In a legged shopping robot, the left and right hip drives are bolted to two 8 mm brackets that stand upright inside the keel, with 226 mm between their facing sides. Your part holds the two brackets together, at two places for each pair of hips. Seen from the hip's axis, one place is 64 mm below and 18 mm toward the robot's middle; the other is 18 mm below and 64 mm toward the middle. Each bracket has a countersunk M6 screw there, which reaches 12 mm beyond its inner face. The hip drive between them has a radius of 41 mm.

Someone leaning on a corner of the handle puts 1.2 kN on one wheel, 63 mm outside the bracket. Let the lower place take that whole moment. The keel is dry. 200 a year.

The wheel's moment is 1.2 kN × 63 mm = 76 N m, and it spreads the brackets at the bottom. Taken 64 mm below the hip, that is a pull of 1.2 kN.

A plain round bar does the job: 6061-T6, 12 mm across, faced to 226 mm and tapped M6 at both ends. Its weakest section is round the thread, with π/4 × (12² − 6²) = 85 mm², so the pull gives 14 MPa.

The faced ends set the brackets' distance and keep them parallel, which is why the length matters more than the diameter. The threads are 15 deep, with core holes to 17, so the screws' 12 mm never reach the bottom. The bar passes the hip drive with about 19 mm to spare. Turning from bar stock needs only facing, a small chamfer and tapping.

CAD program (build123d, mm):

```python
"""Hip tie."""

from build123d import *

KEEL_WIDTH = 246
TUB = 2
LEAD_IN = 0.4
BRACKET_THICK = 8
TIE_D = 12
TIE_THREAD = 15
PITCH = {2: 0.4, 3: 0.5, 4: 0.7, 5: 0.8, 6: 1, 8: 1.25}


def section(*points):
    """Half the section of a round piece from (diameter, z), or (diameter, z, chamfer)."""
    flat, out = [Vector(p[0] / 2, p[1]) for p in points], []
    for k, p in enumerate(points):
        near = (flat[k - 1], flat[(k + 1) % len(flat)])
        out += [flat[k] + (q - flat[k]).normalized() * p[2] for q in near] if len(p) > 2 else [flat[k]]
    return Face(Wire.make_polygon([(p.X, 0, p.Y) for p in out]))


def holes(points, d, z0, z1, plane=Plane.XY):
    for x, y in points:
        add(Solid.make_cylinder(d / 2, abs(z1 - z0), Plane(plane.from_local_coords((x, y, min(z0, z1))), z_dir=plane.z_dir)), mode=Mode.SUBTRACT)


def drill_depth(d, depth):
    return depth + 2 * PITCH[d]


def tapped(points, d, z, depth, way=-1, plane=Plane.XY):
    """Blind threads from the face at z, each with its deeper core hole."""
    holes(points, d, z, z + way * depth, plane)
    holes(points, d - PITCH[d], z, z + way * drill_depth(d, depth), plane)


TIE_LENGTH = KEEL_WIDTH - 2 * TUB - 2 * BRACKET_THICK

with BuildPart() as tie:
    revolve(section((0, 0), (TIE_D, 0, LEAD_IN), (TIE_D, TIE_LENGTH, LEAD_IN), (0, TIE_LENGTH)), Axis.Z)
    tapped([(0, 0)], 6, 0, TIE_THREAD, 1)
    tapped([(0, 0)], 6, TIE_LENGTH, TIE_THREAD)

result = tie.part
```
